A bend sensor lies over the little finger's knuckle on the back of a sensor glove, and this piece guides it. The sensor is a film strip, 4.8 mm wide and 0.3 thick, held at its wrist end. It must stay on its line and slide freely lengthwise.

Lengths are from the sensor's holder. They hold with the knuckle bent by 8°, as the glove is drawn. The strip's tip is at 32.5 mm. There is cloth to fix it to from 1 mm on, on the hand's back, and again up to 35 mm, on the finger's band. The knuckle lies between them. Bending it on from 8° to 90° lengthens the path by 15 mm. A finger's width of 17 mm limits the room sideways. The glove is worn on sweating skin, and 20 are built a year.

Both sewn ends move 15 mm apart while the film can't stretch, so the sleeve has to. It is black elastane cloth, 0.5 mm thick, and 32 mm long with the knuckle at 8°: 15 / 32 is 47% at full bend. Its lap is closed with a stretch zigzag, as a straight stitch would break.

It is one laser-cut strip, about 21 x 32 mm, folded round the sensor. The channel has a 5 mm flat for the 4.8 mm film and is 1 mm high, so the strip slides but can't turn on edge. The ends of the cloth lap underneath over the full flat, which leaves a smooth top.

Folded, it is about 7.3 mm wide and 2.6 high. It covers the strip's tip by 0.5 mm with the knuckle at 8°. When the hand is flat, the path is 15 x 8 / 82 = 1.5 mm shorter, and the tip stands out of the sleeve by 1 mm; it draws back in as the finger bends.

CAD program (OpenSCAD, mm):

```openscad
// Little knuckle sensor sleeve. z runs toward the fingertip from the sleeve's wrist end, 1 mm beyond the sensor's holder; the underside is on y = 0.

$fn = 96;

CLOTH = 0.5;
PLY_GAP = 0.05;
STRIP_Y = 2 * CLOTH + PLY_GAP;
STRIP_ROOM = 1;
SLEEVE_FLAT = 5;
SLEEVE_LENGTH = 32;

// Half a turn round a fold, between the heights low and high of the cloth's inner face.
function fold(x, low, high, first, out) = [
    for (i = [0 : $fn / 2])
        let (a = first + i * 360 / $fn, r = (high - low) / 2 + out)
            [x + r * cos(a), (low + high) / 2 + r * sin(a)]
];

// One face of the cloth, out from its inner face.
function sleeve_winding(out) =
    let (half = SLEEVE_FLAT / 2, top = STRIP_Y + STRIP_ROOM)
    concat(
        [[-half, STRIP_Y - out]],
        fold(half, STRIP_Y, top, -90, out),
        fold(-half, CLOTH, top, 90, out),
        [[half, CLOTH - out]]
    );

function reversed(points) = [for (i = [len(points) - 1 : -1 : 0]) points[i]];

// A strip of cloth that is folded round the sensor, and ends in a lap underneath.
module wound_strip(width) {
    linear_extrude(height = width)
        polygon(concat(sleeve_winding(CLOTH), reversed(sleeve_winding(0))));
}

wound_strip(SLEEVE_LENGTH);
```
